- The cap clamps a catch on top of a guide tube, guides a push button and limits its travel both ways.
- Datum: top face of the catch's flange, 5.5 mm across; heights upward.
- Sleeve: M11 x 0.5 inside thread from -0.8 to 4 mm, outside diameter 13 mm. The cap must not bottom on its rim.
- Button: 7.95 mm across, lower face at 7 mm at rest, top at 13 mm. It must stop after 1.5 mm, still proud of the cap.
- Button spring: 4.6 mm outside, 5.8 mm long at rest, 2.1 to 4 N.
- Release rod: 3 mm below the datum, 2.45 mm above it. Its step must stop at the datum.
- A thumb may press with 100 N.
- Removed by hand for service.
- Bare hands, dry workshop; 1,200 a year.

Hands and a sliding button wear this part, so it is turned from free-machining 303 stainless and polished.

The bore has three steps. The upper one, 8 mm wide and 3 mm deep, guides the button and ends in a floor at 5.5 mm, which stops it after 1.5 mm. At 100 N this floor sees about 4 MPa, and the release rod is spared the push. A 5 mm well holds the spring. Under it, a 1.2 mm web with a 2.55 mm hole passes the rod's stem but not its 3 mm part, and so forms the upper stop.

The thread is 3.2 mm long, with a relief groove behind it. The head starts at 4.2 mm, 0.2 mm clear of the sleeve, so the foot does the clamping. With its top at 8.5 mm, the pressed button still stands 3 mm proud. Thirty-six grooves, 0.2 mm deep, give the fingers grip.

CAD program (CadQuery, mm):

```python
"""Head cap. Its foot clamps the catch on the guide tube, and the floor of its bore stops the button."""

import cadquery as cq

HEIGHT = 88
BREAK = 0.3  # usual edge break
RELIEF = 1
RELIEF_DEPTH = 0.4
TUBE_TOP = 73
SEAM = 0.2
HEAD_D, SLEEVE_TOP, CAP_TOP, BUTTON_D, HEAD_CHAMFER = 13, 79, 83.5, 8, 0.6
KNURL_TEETH, KNURL_DEPTH = 36, 0.2
CAP_THREAD, BUTTON_L, STROKE, WELL_D, WEB = 11, 6, 1.5, 5, 1.2  # M11 x 0.5
RIM_T = 1
CAP_Z, BUTTON_Z = TUBE_TOP + 2 * RIM_T, HEIGHT - BUTTON_L
STEM_HOLE = 2.55


def section(*corners):
    """The half section of a round piece, from corners (diameter, z)."""
    return cq.Workplane("XZ").polyline([(d / 2, z) for d, z in corners]).close()


shoulder, length, neck = SLEEVE_TOP + SEAM - CAP_Z, CAP_TOP - CAP_Z, CAP_THREAD - 2 * RELIEF_DEPTH
cap = (
    section((0, 0), (CAP_THREAD, 0), (CAP_THREAD, shoulder - RELIEF), (neck, shoulder - RELIEF), (neck, shoulder),
            (HEAD_D, shoulder), (HEAD_D, length), (0, length))
    .revolve(360, (0, 0), (0, 1))
    .faces("<Z").edges().chamfer(BREAK)
    .faces(">Z").edges().chamfer(HEAD_CHAMFER)
    .faces(">Z").workplane(origin=(0, 0, length))
    .cboreHole(WELL_D, BUTTON_D, CAP_TOP - BUTTON_Z + STROKE, length - WEB)
    .faces(">Z").workplane(origin=(0, 0, length))
    .hole(STEM_HOLE)
)
knurl = (
    cq.Workplane("XY", origin=(0, 0, shoulder))
    .polarArray(HEAD_D / 2 + KNURL_DEPTH, 0, 360, KNURL_TEETH)
    .polygon(4, 4 * KNURL_DEPTH)
    .extrude(length - shoulder)
)

result = cap.cut(knurl)
```
